The two inturned ends of a wire bail hang in a lever made of thin strip, and need a proper bearing there. That bearing is your part.

From the middle of the lever, its cheeks lie between 6.8 and 7.7 mm to each side, with 3.3 mm holes in line. The wire is 2.3 mm thick. One end enters from each side and stops 2 mm short of the middle; the wire starts to bend away 7.9 mm out. Stay within 9 mm of the middle, to clear that bend.

The bail pulls with about 140 N and swings by half a turn when unhooked. Its ends are sprung in by hand after your part is fitted, so the way in must be smooth. The part may not work out endways, and fixing it must not squeeze the cheeks together. It is washed daily in a dishwasher. 200,000 a year.

On the bare cheeks each wire end would bear on 0.91 mm of strip: 70 / (2.3 x 0.91) = 33 MPa, on a cut edge. A tube right across the lever gives each end about 6 mm instead, and 5 MPa.

The hole and the wire leave little choice of size. A tube of 3.2 mm with a 0.3 mm wall fits the 3.3 mm holes, and its 2.6 mm bore gives the wire 0.3 mm of play. It is cut from 304 tube, which suits the dishwasher.

Both ends are flared outside the cheeks, to 4.0 mm across, so the tube can't slide out and the wire finds a smooth mouth. The flare is light, 37° from the axis, because the edge already stretches by about 29%; the tube is annealed for that. The flaring tools close on a stop, so the cheeks aren't pinched. Overall length is 16.7 mm, inside the 18 mm allowed.

The model, in FreeCAD:

```python
"""Bail sleeve. Tube with both ends flared outside the lever's cheeks."""

import math

import FreeCAD as App
import Part
from FreeCAD import Vector

STRIP = 0.91
ROOM = 0.3
BASE_W = 13
SLEEVE_D, COLLAR_SLOPE = 3.2, 37
COLLAR_L = 0.7
WIRE_D = 2.3
LEVER_W = BASE_W + 2 * (ROOM + STRIP)
SLEEVE_WALL = (SLEEVE_D - WIRE_D - ROOM) / 2

slope = math.radians(COLLAR_SLOPE)
half_wall = SLEEVE_WALL / 2
mouth = Vector((SLEEVE_D - SLEEVE_WALL) / 2, 0, LEVER_W / 2)
collar = mouth + Vector(math.sin(slope), 0, math.cos(slope)) * COLLAR_L

# Half the wall, measured across the bend and across the collar
bend = Vector(1, 0, -math.tan(slope / 2)) * half_wall
across = Vector(math.cos(slope), 0, -math.sin(slope)) * half_wall

upper = [mouth + bend, collar + across, collar - across, mouth - bend]
lower = [Vector(p.x, 0, -p.z) for p in reversed(upper)]

profile = Part.Face(Part.makePolygon(upper + lower + upper[:1]))
sleeve = profile.revolve(Vector(0, 0, 0), Vector(0, 0, 1), 360)


def circles(shape, radius):
    return [
        e for e in shape.Edges
        if isinstance(e.Curve, Part.Circle) and abs(e.Curve.Radius - radius) < 1e-4
    ]


# Round the bends, outside first, then the bore
sleeve = sleeve.makeFillet(
    2 * SLEEVE_WALL - half_wall, circles(sleeve, mouth.x + half_wall)
)
sleeve = sleeve.makeFillet(
    2 * SLEEVE_WALL + half_wall, circles(sleeve, mouth.x - half_wall)
)

result = sleeve
Part.show(result)
```
